At the lowest point of a spray tank, one fitting must lead the liquid to a hose and tell when the tank has run empty.

Datum: the outer face of the tank's floor, on the hole's axis.
- The floor is HDPE, 3 mm thick, with a 20 mm hole. The joint must be tight for good, without a gasket.
- Below, a hose elbow screws in upward: G1/4, 7 mm of thread, 16 mm hexagon.
- An optical level sensor enters from the side: M8, 6 mm of thread and a 2.5 mm tip that must stand in the liquid. It seals by an O-ring under a 15 mm flange.
- The end face may lie up to 70 mm below the floor.
- Flow up to 3.5 litres a minute of water-based pesticide, the most that the pump draws.
- 200 a year.

A permanent joint to an HDPE floor means welding like to like, so the fitting is HDPE and round, and can be spin-welded. It is turned from bar, then milled at one side for the sensor.

A 19.8 mm spigot centres it in the hole, and a flange of 32 × 3 mm gives the weld its area. The 10 mm bore passes 3.5 l/min at 0.7 m/s.

The body is 26 mm across because of the sensor. A flat 10 mm from the axis is then 16.6 mm wide and takes a 16 mm seat for the flange. The wall behind it is 5 mm, so the tip stands in the bore. The sensor sits 22 mm below the floor and therefore sees air only when the tank itself is empty.

The G1/4 thread enters 10 mm from the lower end. Seat and thread fit one above the other in a body 50 mm long.

The part in CadQuery (millimetres):

```python
"""Outlet."""

import cadquery as cq

G14_D = 13.16
G14_CORE = 11.8
OUTLET_D = 26
OUTLET_H = 50
OUTLET_FLANGE = (32, 3)
OUTLET_SPIGOT = (20, 3)
WELD_PLAY = 0.2  # what the spigot is smaller than the floor's hole
OUTLET_TAP = 10
OUTLET_WAY = 10
SENSOR_Z = -22
SENSOR_SEAT = 16
SENSOR_FLAT = 10

OUTLET_CORE_Z = OUTLET_TAP + 4 - OUTLET_H

r, (flange, t), (spigot, high), way = OUTLET_D / 2, OUTLET_FLANGE, OUTLET_SPIGOT, OUTLET_WAY / 2
spigot -= WELD_PLAY
outlet = (
    cq.Workplane("XZ")
    .polyline([
        (way, high), (spigot / 2, high), (spigot / 2, 0), (flange / 2, 0), (flange / 2, -t), (r, -t), (r, -OUTLET_H), (G14_D / 2, -OUTLET_H),
        (G14_D / 2, OUTLET_TAP - OUTLET_H), (G14_CORE / 2, OUTLET_TAP - OUTLET_H), (G14_CORE / 2, OUTLET_CORE_Z), (way, OUTLET_CORE_Z),
    ])
    .close()
    .revolve(360, (0, 0), (0, 1))
    .copyWorkplane(cq.Workplane("XZ", origin=(0, -r, SENSOR_Z)))
    .pushPoints([(0, 0)])
    .cboreHole(8, SENSOR_SEAT, r - SENSOR_FLAT, depth=r)
)

result = outlet
```
